- Keeps rain out of a cart's electronics bay. Cargo stands on slats above it, not on it.
- Datum: the cart's centreline, y forward from the tray's middle, z up from the cover's underside.
- The frame below is 380 mm wide and begins at y = -358. Its top is at z = -1, with foam tape between.
- Ahead stands a wall at y = 366.5, with a 5 mm thick foam strip glued to its rear face, z = 0.5 to 15.5.
- Clamping sleeves of 10 mm pass through at (±179, -43) and (±179, 129).
- M4 tray screws pass at (±180, 348) and (±150, -348). Tray and frame are both welded, so their holes scatter.
- The tray's front and rear ledges lie on the cover and clamp it. Between them, six slats press it onto the tape through 12 rubber pads, 12 mm wide and 2 mm thick, glued on top of it at x = ±180, y = ±301, ±215, -129 and 43.
- It must lift off for service. 500 a year.

Since the slats carry the cargo, this sheet only has to stay flat and shed water. DC01 of 1.2 mm, powder coated, does that, and laser and press brake need no tool of their own at 500 a year.

Both sides and the rear are bent down 8 mm overall. They hang 5.8 mm past the frame's top, with 0.5 mm of play, so water drips off outside the foam tape.

The front edge turns up instead, as a 16 mm lip. It stops 3.5 mm short of the wall and squeezes the 5 mm foam by 30%, which shuts the slot over nearly all of the strip's height.

The sleeves get 11 mm holes. The M4 screws get 5.5 mm, wider than usual, to take up the scatter between two weldments. There is no hatch to seal; the whole sheet lifts off.

The model, in CadQuery:

```python
"""Deck."""

import cadquery as cq

SHEET = 1.5  # the wall ahead
FRAME_W = 380
FRAME_REAR = -358
TUBE_W = 20
RAIL_X = (FRAME_W - TUBE_W) / 2
RAIL_FROM = FRAME_REAR + TUBE_W / 2
DECK_T, DRIP_H, DRIP_GAP = 1.2, 8, 0.5  # drip edges at the sides and the rear
LIP_H = 16
FOAM_GAP = 3.5
SLATS = 8
SLAT_PITCH = 86
SLAT_Y = [(k - (SLATS - 1) / 2) * SLAT_PITCH for k in range(SLATS)]
SCREWED_Y, LEDGE_SCREW_Y, REAR_SCREW_X = [SLAT_Y[3], SLAT_Y[5]], -RAIL_FROM, 150
TRAY_SCREW_X = RAIL_X - 1
TRAY_SCREWS = [(s * TRAY_SCREW_X, y) for y in SCREWED_Y for s in (-1, 1)]
LEDGE_SCREWS = [(s * x, y) for x, y in ((RAIL_X, LEDGE_SCREW_Y), (REAR_SCREW_X, -LEDGE_SCREW_Y)) for s in (-1, 1)]
LEDGE_HOLE = 5.5  # wide, for the scatter between two jig-welded frames
SLEEVE_D = 10
HOOD_REAR = 368

front, half, rear, bend, low = HOOD_REAR - SHEET - FOAM_GAP, FRAME_W / 2 + DRIP_GAP, FRAME_REAR - DRIP_GAP, 2 * DECK_T, DECK_T - DRIP_H

# rear drip edge, deck and front lip
lengthwise = (
    cq.Workplane("YZ")
    .moveTo(rear, low)
    .lineTo(rear, -DECK_T)
    .tangentArcPoint((DECK_T, DECK_T))
    .lineTo(front - bend, 0)
    .tangentArcPoint((bend, bend))
    .lineTo(front, LIP_H)
    .lineTo(front - DECK_T, LIP_H)
    .lineTo(front - DECK_T, bend)
    .tangentArcPoint((-DECK_T, -DECK_T))
    .lineTo(rear + DECK_T, DECK_T)
    .tangentArcPoint((-bend, -bend))
    .lineTo(rear - DECK_T, low)
    .close()
    .extrude(half - DECK_T, both=True)
)

# deck between the side drip edges
crosswise = (
    cq.Workplane("XZ", origin=(0, front - bend, 0))
    .moveTo(-half, low)
    .lineTo(-half, -DECK_T)
    .tangentArcPoint((DECK_T, DECK_T))
    .lineTo(half - DECK_T, 0)
    .tangentArcPoint((DECK_T, -DECK_T))
    .lineTo(half, low)
    .lineTo(half + DECK_T, low)
    .lineTo(half + DECK_T, -DECK_T)
    .tangentArcPoint((-bend, bend))
    .lineTo(DECK_T - half, DECK_T)
    .tangentArcPoint((-bend, -bend))
    .lineTo(-half - DECK_T, low)
    .close()
    .extrude(front - bend - (rear + DECK_T))
)

deck = (
    lengthwise.union(crosswise)
    .copyWorkplane(cq.Workplane("XY", origin=(0, 0, DECK_T)))
    .pushPoints(TRAY_SCREWS)
    .hole(SLEEVE_D + 1)
    .pushPoints(LEDGE_SCREWS)
    .hole(LEDGE_HOLE)
)

result = deck
```
